The computer room in a patrol robot's column needs a lid against rain from above, fixed to the 80 × 60 mm aluminium mast that passes through it 27 mm behind the column's axis and has three pins whose undersides set the lid's top level. The removable back shell's inner face runs 132 mm from the axis at the sides and rear, with 111 mm corners, and the screen housing closes the front 30 mm ahead of the axis; both press on 5 mm foam that should be squeezed to 3.5 mm. Four 4 mm camera leads come down through 24 mm holes in a plate 4 mm above, 64 mm to each side and 58 mm behind the axis, and 150 lids are needed a year.

The foam fixes the outline. Keeping 3.5 mm from every neighbour gives a plate 257 mm wide and 155 mm deep, with round rear corners. The foam strip sits on the plate's edge, so I choose 6 mm sheet: thinner sheet would give it too narrow a seat. There is no other load.

Flat 5052 sheet is laser cut and welded to the mast all round, which also seals that joint. The mast's opening is 81 × 61 mm, because an extruded tube is never exact. It is set back by 0.5 mm, so that the plate touches the tube's front and keeps its place while the whole 1 mm of play lies behind. Pushed up against the pins, it is level before welding.

Each lead gets a 12 mm hole with a split grommet. Water would creep through the grommet's slit, so slit and lead are closed with neutral silicone sealant from above. The holes lie in pairs, 8 mm ahead of and behind the middle of the opening above, so the leads drop almost straight.

The part in build123d (millimetres):

```python
"""Column roof."""

from build123d import *

Z = Vector(0, 0, 1)
CUT = Mode.SUBTRACT
CROWN = None  # in place of a corner's radius: the point only pulls a smooth curve toward it
COLUMN_Y, COLUMN_HALF, COLUMN_FLAT, SPLIT_Y = 8, 136, 21, -22
MAST = (80, 60)
MAST_WALL = 5
MAST_Y = 35
BACK_T = 4
WIDE_GAP = 3.5
SEAL_Y = SPLIT_Y + WIDE_GAP
BULKHEAD_T = 6
GROMMET_HOLE = 12
ROOF_LEADS = [(64, 50), (64, 66), (-64, 66), (-64, 50)]
MAST_PLAY = 0.5


def figure(line):
    """The closed figure through (x, y, corner radius)."""
    with BuildSketch() as sketch:
        with BuildLine():
            for a, b, c in zip(line, line[1:] + line[:1], line[2:] + line[:2]):
                if b[2] is CROWN:
                    Bezier(a[:2], b[:2], c[:2])
                elif a[2] is not CROWN:
                    Line(a[:2], b[:2])
        make_face()
        for x, y, radius in line:
            if radius:
                fillet(sketch.vertices().sort_by_distance((x, y))[0], radius)
    return sketch.sketch


def back_plan(inset, front):
    """What lies so far inside the column's back and behind front, drawn about the column's axis; front, MAST_Y and SPLIT_Y are measured from a line COLUMN_Y ahead of that axis."""
    half = COLUMN_HALF - inset
    return figure([(half, front - COLUMN_Y, 0), (half, half, half - COLUMN_FLAT), (-half, half, half - COLUMN_FLAT), (-half, front - COLUMN_Y, 0)])


def mast_opening():
    """A plate is pushed against the tube's front, and welded all round."""
    with Locations((0, MAST_Y - COLUMN_Y + MAST_PLAY)):
        RectangleRounded(MAST[0] + 2 * MAST_PLAY, MAST[1] + 2 * MAST_PLAY, MAST_WALL + 1, mode=CUT)


def bulkhead(*holes):
    with BuildPart() as plate:
        with BuildSketch():
            add(back_plan(BACK_T + WIDE_GAP, SEAL_Y))
            mast_opening()
            for d, points in holes:
                with Locations(points):
                    Circle(d / 2, mode=CUT)
        extrude(amount=BULKHEAD_T, dir=Z)
    return plate.part


result = bulkhead((GROMMET_HOLE, ROOF_LEADS))
```
